Two successive stators in a turbomolecular pump must be held 13.5 mm apart, underside to underside, by a ring that surrounds 180 mm rotor blades turning at 36,000 rpm and fits a 190 mm casing bore. With the top of the lower stator's rim as zero, the ring bears on that rim (half discs of 0.76 mm aluminium sheet, 186.6 mm across), centres on a 186.9 mm aluminium spigot that ends at -0.76 mm and has its shoulder 1.2 mm lower, and carries the next rim, past which another ring's 187 mm skirt reaches 1 mm below the seat. A rubber ring clamps the stack, an air inrush with 0.007 MPa across each stator adds at most 3 × 0.007 × π/4 × 186.6² = 570 N from the three above, and 800 rings a year must stand clean high vacuum and 100 °C bakes.

The pitch fixes the upper seat at 13.5 - 0.76 = 12.74 mm. I turn the ring from 6061 tube, with both clamping faces parallel. A stainless steel skirt would grow less than the aluminium spigot inside it: 6e-6 × 187 × 75 K = 0.08 mm in a bake, most of the 0.1 mm play.

The 187 mm skirt drops 1.76 mm, so it surrounds the stator halves and still overlaps the spigot below by 1 mm. It stops 0.2 mm short of the shoulder; if it touched, the sheet rim could lie loose. A 186.9 mm spigot on top, 1.2 mm high, centres the next ring in the same way.

The 181.6 mm bore leaves 0.8 mm a side to the blade tips, and a rim seat 2.5 mm wide. There 570 N over π/4 × (186.6² - 181.6²) = 1,450 mm² is only 0.4 MPa. The outside, 189.4 mm, slides into the casing with 0.3 mm a side.

The model, in build123d:

```python
"""Middle spacer."""

from collections import namedtuple
from build123d import *

FIT = 0.05
Stator = namedtuple("Stator", "blades angle height root neck")
Row = namedtuple("Row", "blades angle tip_angle height root thick")
STATOR_T = 0.76
GAP = 1
LOWER, MIDDLE, UPPER = Stator(30, 22, 3.5, 120, 3), Stator(24, 31, 5.5, 88, 4), Stator(22, 50, 8.5, 60, 5)
STAGES = 3 * [(LOWER, Row(32, 26, 17, 4, 120, 0.8))] + [(MIDDLE, Row(30, 40, 21, 6, 88, 0.9)), (MIDDLE, Row(32, 48, 25, 6, 80, 0.9))]
STAGES += [(UPPER, Row(26, 56, 36, 8, 60, 1)), (UPPER, Row(20, 62, 40, 14, 52, 1.2))]
PITCHES = [stator.height + row.height + 2 * GAP for stator, row in STAGES]
SPACER_D = 189.4
SPACER_BORE = 181.6
NEST_D = 187
NEST_H = 1.2


def section(*corners):
    """Half section through corners (diameter, z); a third number is a chamfer or, if negative, a radius."""
    with BuildSketch(Plane.XZ) as sketch:
        Polygon(*[(d / 2, z) for d, z, *_ in corners], align=None)
        for d, z, size in (corner for corner in corners if len(corner) == 3):
            (chamfer if size > 0 else fillet)(sketch.vertices().sort_by_distance((d / 2, z, 0))[0], abs(size))
    return sketch.sketch


pitch = PITCHES[3]
spigot = NEST_D - 2 * FIT
lip = NEST_H

top, skirt = pitch - STATOR_T, -STATOR_T - NEST_H + 0.2
with BuildPart() as part:
    revolve(section((SPACER_BORE, 0), (NEST_D, 0), (NEST_D, skirt, 0.2), (SPACER_D, skirt), (SPACER_D, top - lip, 0.3),
                    (spigot, top - lip), (spigot, top), (SPACER_BORE, top)))

result = part.part
```
